Where a lead leaves a drone's round satellite housing, it needs a guard against sharp bends and tugs. The lead has a 2.8 mm round jacket. The housing's wall is 2.1 mm thick with an outside radius of 24.5 mm; the lead passes through it square to the housing's axis, parallel to a diameter and 6.5 mm to one side of it, in a round 4.6 mm hole that is split along the seam, so the guard can be laid in before closing. A second guard sits 13 mm away, centre to centre. Inside, the circuit board ends 17 mm from the housing's axis and the floor is 3 mm below the lead's centre. Two go on each craft, 20,000 a year, outdoors.

The guard has to bend with the lead yet stay in the wall, so I mould it in a thermoplastic elastomer round a core pin.

It is 27 mm long and starts 19 mm from the housing's axis, 2 mm clear of the board. A groove curved like the wall, 2.4 mm wide, leaves a 4.6 mm round neck for the hole. The shoulders on both sides are larger than the hole, so a pull on the lead lands on the wall.

Outside, the body is 11 x 6.5 mm at its thickest, which keeps 2 mm from the second guard. It tapers to 7 x 5.4 mm at the tip. Three 1 mm grooves near the tip, cut down to a 5.8 x 4.6 mm core, let it flex there first, so the bend is spread along the lead.

The bore narrows from 2.9 mm at the tip to 2.4 mm inside, where it grips the jacket.

The part in CadQuery (millimetres):

```python
"""Cable boot. Guards a lead where it leaves the puck, the round housing; the puck's wall sits in its curved groove.

X runs outward along the lead's centre, from abreast of the housing's axis, which stands at Y = -6.5.
"""

import cadquery as cq

SIDE = 2.1
PUCK_R = 24.5
BOOT_Y, BOOT_AT, BOOT_END, BOOT_NECK, CABLE_D = 6.5, 19, 46, 4.6, 2.8


def boot_bore():
    """Tight at the inner end, where it grips the lead's jacket."""
    return cq.Workplane(obj=cq.Solid.makeCone(
        CABLE_D / 2 - 0.2, CABLE_D / 2 + 0.05, BOOT_END - BOOT_AT,
        pnt=cq.Vector(BOOT_AT, 0, 0), dir=cq.Vector(1, 0, 0),
    ))


bore = boot_bore()
neck = cq.Workplane("YZ", origin=(PUCK_R - 5, 0, 0)).circle(BOOT_NECK / 2).extrude(10)
groove = (
    cq.Workplane("XY", origin=(0, -BOOT_Y, -5))
    .circle(PUCK_R + 0.1)
    .circle(PUCK_R - SIDE - 0.2)
    .extrude(10)
    .cut(neck)
)

boot = (
    cq.Workplane("YZ", origin=(BOOT_AT, 0, 0))
    .slot2D(7, 5.4)
    .workplane(offset=PUCK_R + 0.5 - BOOT_AT)
    .slot2D(11, 6.5)
    .workplane(offset=3.5)
    .slot2D(11, 6.5)
    .workplane(offset=BOOT_END - PUCK_R - 4)
    .slot2D(7, 5.4)
    .loft(ruled=True)
    .cut(groove)
)
for x in (2.5, 4.7, 6.9):               # grooves that let the tip bend
    boot = boot.cut(
        cq.Workplane("YZ", origin=(BOOT_END - x, 0, 0))
        .rect(12, 12)
        .slot2D(5.8, 4.6)
        .extrude(1)
    )

result = boot.cut(bore)
```
